Background: four screws clamp a blade-holding plate to a ring in a punch tool, and the sheet tries to pull the plate off at each stroke. Depths count from the seat under the head.

- Plate: counterbore 11.5 mm across and 4.5 mm deep above the seat; 8.4 mm hole down to depth 9. Nothing may stand above the plate.
- Ring: 8.4 mm hole on to 13.5, then an M8 x 1 thread to 21, where the ring ends on the ram's face.
- Clamping force about 22 kN, from 22 N m with moly paste under the heads.
- Each screw's share of the pull is 7.4 kN, up to 300 times a minute.
- The customer's torque wrench has a flat blade, 1.6 x 10 mm.
- Oil mist. 1,200 a year.

Repeated pull is hard on a thread, so the screw is made to stretch elsewhere. Its waist is 6.2 mm across, 30 mm² against about 39 mm² in the thread, and 22 kN puts about 730 MPa into it. That calls for 42CrMo4 hardened to class 12.9. The screw is turned from bar, slotted by milling and blackened.

The waist runs out into the thread at 13 mm, before the ring's thread begins. The screw is 20.5 mm long under the head, so it engages over 7 mm, tip chamfer included, and stops 0.5 mm short of the ram. R1 under the head reaches a radius of 4.1 mm and clears the 8.4 mm hole.

The head is 10.5 mm across and 4.5 mm high, flush with the plate. Its slot, 1.7 mm wide and 2.2 mm deep, takes the wrench's blade. A 3 mm centre hole sits in the top.

The model, in build123d:

```python
"""Retainer screw. The face under the head is z = 0."""

from build123d import *

SCREW_HEAD_D = 10.5
SCREW_EDGE = 0.3
SLOT_W = 1.7
CENTRE_D = 3
SCREW_HEAD_H, SLOT_DEPTH, CENTRE_DEPTH, CENTRE_POINT = 4.5, 2.2, 1.5, 0.55
SCREW_D = 8
SCREW_L = 20.5
SCREW_TIP = 0.7
WAIST_D, WAIST_L, WAIST_RAMP, WAIST_R = 6.2, 13, 1.6, 1  # stretches, and spares the thread
ON_BASE = (Align.CENTER, Align.CENTER, Align.MIN)


def screw_outline():
    """Corners of the retainer screw's shank, from its tip to the rim of its head: (r, z, radius)."""
    shank, waist = SCREW_D / 2, WAIST_D / 2
    return [(shank - SCREW_TIP, -SCREW_L, 0), (shank, SCREW_TIP - SCREW_L, 0), (shank, -WAIST_L, 0),
            (waist, WAIST_RAMP - WAIST_L, WAIST_R), (waist, 0, WAIST_R), (SCREW_HEAD_D / 2, 0, 0)]


corners, head, floor = screw_outline(), SCREW_HEAD_D / 2, SCREW_HEAD_H - CENTRE_DEPTH
with BuildPart() as screw:
    with BuildSketch(Plane.XZ) as section:
        Polygon((0, -SCREW_L), *[(r, z) for r, z, _ in corners], (head, SCREW_HEAD_H),
                (CENTRE_D / 2, SCREW_HEAD_H), (CENTRE_D / 2, floor), (0, floor - CENTRE_POINT), align=None)
        for r, z, radius in corners:
            if radius:
                fillet(section.vertices().sort_by_distance((r, z))[0], radius)
        chamfer(section.vertices().sort_by_distance((head, SCREW_HEAD_H))[0], SCREW_EDGE)
    revolve(axis=Axis.Z)
    with Locations((0, 0, SCREW_HEAD_H - SLOT_DEPTH)):
        Box(SCREW_HEAD_D, SLOT_W, SLOT_DEPTH, align=ON_BASE, mode=Mode.SUBTRACT)

result = screw.part
```
